- 400 a year, two to a brace.
- Each one is the bearing for a steel eye at one end of an adjusting rod.
- Datum: the flat metal face that it stands on, with an M4 thread square to that face. A button head screw, head 7.6 mm across, holds it down.
- The eye is 5 mm thick, with a 6.5 mm bore. It swings through up to 12 degrees when the brace is adjusted.
- The face can tilt under load, so the eye must be free to rock by 0.1 rad either way, without bending the rod.
- Tightening the screw must not pinch the eye.
- Load: 465 N across the screw, in both directions.
- Greased at assembly; sweat and rain.

A plain cylinder would jam when the face tilts, so the eye runs on a ball of 6.45 mm, turned in one piece with a 5.7 mm shank. The ball's band is 3 mm high, but the eye's straight bore touches only a narrow ring of it. The whole band would bring the mean pressure down to 465 / (6.45 × 3) = 24 MPa, but only with the ball worn down 0.37 mm to the shank, and then there is no ball left to rock on. A ring 1 mm high, worn 0.04 mm deep and through the nickel, carries 465 / (6.45 × 1) = 72 MPa. Until then the contact is narrower still, and its wear has to be tested.

The bush is 7 mm long, and the screw clamps it, not the eye. Above the 0.8 mm flange that leaves 6.2 mm for a 5 mm eye. The 0.6 mm on each side, at the flange's 5 mm radius, allows 0.12 rad. The screw's head is wider than the eye's bore and keeps it on.

The force acts 3.9 mm above the face and tips the bush with 1.8 N m. On a 10 mm flange, a screw tension of about 360 N holds it down, well within an M4. To keep it from sliding takes far more: with a friction of 0.15, 465 / 0.15 = 3.1 kN. That would press on the bush's 8.9 mm² end with 350 MPa, and C360 yields at about 310 MPa. At 2 kN (about 1.6 N m) friction holds 300 N, and the screw has to take the rest as the bush shifts in its clearance. So the screw needs thread lock, and has to be tested under the full load in both directions.

C360 turns quickly from bar. The bush is drilled 4.1 mm, faced to length, and nickel-plated against sweat.

The part in build123d (millimetres):

```python
"""Eye bush."""

from build123d import *

EYE_D = 10
EYE_T = 5
EYE_FLANGE, EYE_PIN_D, EYE_SCREW_HOLE = 0.8, 5.7, 4.1  # each eye turns on a bush that its screw clamps
EYE_BALL_D, EYE_PLAY = 6.45, 1.2  # the eye rocks on the bush's greased ball, so that a tilting face doesn't bend the adjusting rod
LOW = (Align.CENTER, Align.CENTER, Align.MIN)
EYE_BUSH_L = EYE_FLANGE + EYE_T + EYE_PLAY
EYE_BALL_Z = (EYE_FLANGE + EYE_BUSH_L) / 2

with BuildPart() as bush:
    Cylinder(EYE_D / 2, EYE_FLANGE, align=LOW)
    Cylinder(EYE_PIN_D / 2, EYE_BUSH_L, align=LOW)
    chamfer(bush.edges().sort_by(Axis.Z)[-1], 0.2)
    with Locations((0, 0, EYE_BALL_Z)):
        Sphere(EYE_BALL_D / 2)
    Hole(EYE_SCREW_HOLE / 2)

result = bush.part
```
